- Holds one end of an 8 mm lead screw and takes its thrust in one direction.
- Datum: the bearing's outer end, x = 0, inward positive. Bearing 608, 8 x 22 x 7. A collar on the screw pushes its inner ring inward.
- Thrust: 112 N in a jam, with 10 N of lift at the bearing, and about 166 N for a moment when the carriage runs onto a stop.
- Axis 25 mm above a flat 2 mm floor, drilled to suit and reached from below, and 15.5 mm from an upright wall.
- It is also the carriage's positive stop: a face at x = 18, low in the corner of floor and wall. At the stop, parts of 11 mm radius about the axis reach in to x = 12.
- A tube passes 23.5 mm above the axis.
- Two a year, one for each end.

112 N at 25 mm above the floor is 2,800 N mm, and it tips the bracket over its toe. Two M3 screws near the toe, 4 mm from the edge, would take 350 N each. I add a second pair under the upright, 10 mm from the edge; even alone they take 147 N each with the lift, and up to 210 N for a moment at a stop. All four go into threaded inserts, so the PETG is printed solid around them.

The bearing seat is machined after printing: 21.9 mm, a light press, and 4 mm deep in a 7 mm upright. The thrust pushes the bearing against a shoulder open to 19 mm, which touches only the outer ring. The screw passes through a 12 mm hole.

The foot reaches 8 mm inward and its toe is the stop face. It is 7.5 mm high, so the carriage's round parts pass over it. The top ends 21.5 mm above the axis, 2 mm under the tube.

The model, in CadQuery:

```python
"""Screw bracket. Seat for a 608 bearing; its shoulder touches the outer ring only.

z points inward from the upright's flat back, which lies at x = 3 in the brief.
"""

import cadquery as cq

LEAD_IN = 0.5  # chamfer on seats and bores
M3_CLEAR = 3.4
INSERT_D, INSERT_L = 4, 5.7
BASE_T = 2
WALL_Y = 15.5  # inner face of the upright leg
AXIS_Z = 27
BRACKET_W = 2 * WALL_Y
BRACKET_T = 7
BRACKET_DROP = AXIS_Z - BASE_T
BRACKET_TOP = 21.5
SCREW_CORNER_R = 8
BRACKET_EDGE_R, HEEL_R, ROOT_R, TOE_R = 2.2, 5, 1, 2.5
FOOT_L = 8
FOOT_H = 7.5
HOLE_FROM_TOE, FOOT_HOLE_Y = 4, 8
HEEL_HOLE, HEEL_HOLE_Y = 5, 4  # from the back: two screws under each bearing's upright hold down the side that the thrust lifts
BEARING_D = 22
SEAT_DEPTH, SEAT_PRESS, SHOULDER_D, SCREW_CLEAR_D = 4, 0.1, 19, 12


def half_section(*points):
    """The section that a turned piece is revolved from, through (radius, z) points."""
    return cq.Workplane("XZ").polyline(points).close()


def bracket_body(thickness, top, corner_r, foot=FOOT_L):
    """An upright with its foot and two insert holes. The shaft axis is z, the flat back is z = 0 and y is up."""
    sole, toe = -BRACKET_DROP, thickness + foot
    body = (
        cq.Workplane("ZY")
        .polyline([(0, sole), (toe, sole), (toe, sole + FOOT_H), (thickness, sole + FOOT_H), (thickness, top), (0, top)])
        .close()
        .extrude(BRACKET_W / 2, both=True)
    )
    for (z, y), radius in (((0, sole), HEEL_R), ((thickness, sole + FOOT_H), ROOT_R), ((toe, sole + FOOT_H), TOE_R)):
        body = body.edges(cq.selectors.NearestToPointSelector((0, y, z))).fillet(radius)
    body = body.edges("|Z and >Y").fillet(corner_r)
    body = body.edges("|Y").filter(lambda edge: edge.Length() > FOOT_H).fillet(BRACKET_EDGE_R)

    holes = cq.Workplane("ZX", origin=(0, sole, toe - HOLE_FROM_TOE)).pushPoints([(0, -FOOT_HOLE_Y), (0, FOOT_HOLE_Y)])
    inserts = holes.circle(INSERT_D / 2).extrude(INSERT_L + 1)
    holes = cq.Workplane("ZX", origin=(0, sole, toe - HOLE_FROM_TOE)).pushPoints([(0, -FOOT_HOLE_Y), (0, FOOT_HOLE_Y)])
    clearances = holes.circle(M3_CLEAR / 2).extrude(FOOT_H + ROOT_R)
    return body.cut(inserts).cut(clearances)


seat = (BEARING_D - SEAT_PRESS) / 2
bore = half_section(
    (0, 0), (seat + LEAD_IN, 0), (seat, LEAD_IN), (seat, SEAT_DEPTH), (SHOULDER_D / 2, SEAT_DEPTH),
    (SHOULDER_D / 2, SEAT_DEPTH + LEAD_IN), (SCREW_CLEAR_D / 2, SEAT_DEPTH + LEAD_IN),
    (SCREW_CLEAR_D / 2, BRACKET_T), (0, BRACKET_T),
).revolve(360, (0, 0, 0), (0, 1, 0))
heel_holes = (
    cq.Workplane("ZX", origin=(0, -BRACKET_DROP, HEEL_HOLE))
    .pushPoints([(0, -HEEL_HOLE_Y), (0, HEEL_HOLE_Y)])
    .circle(INSERT_D / 2)
    .extrude(INSERT_L + 1)
)

result = bracket_body(BRACKET_T, BRACKET_TOP, SCREW_CORNER_R).cut(bore).cut(heel_holes)
```
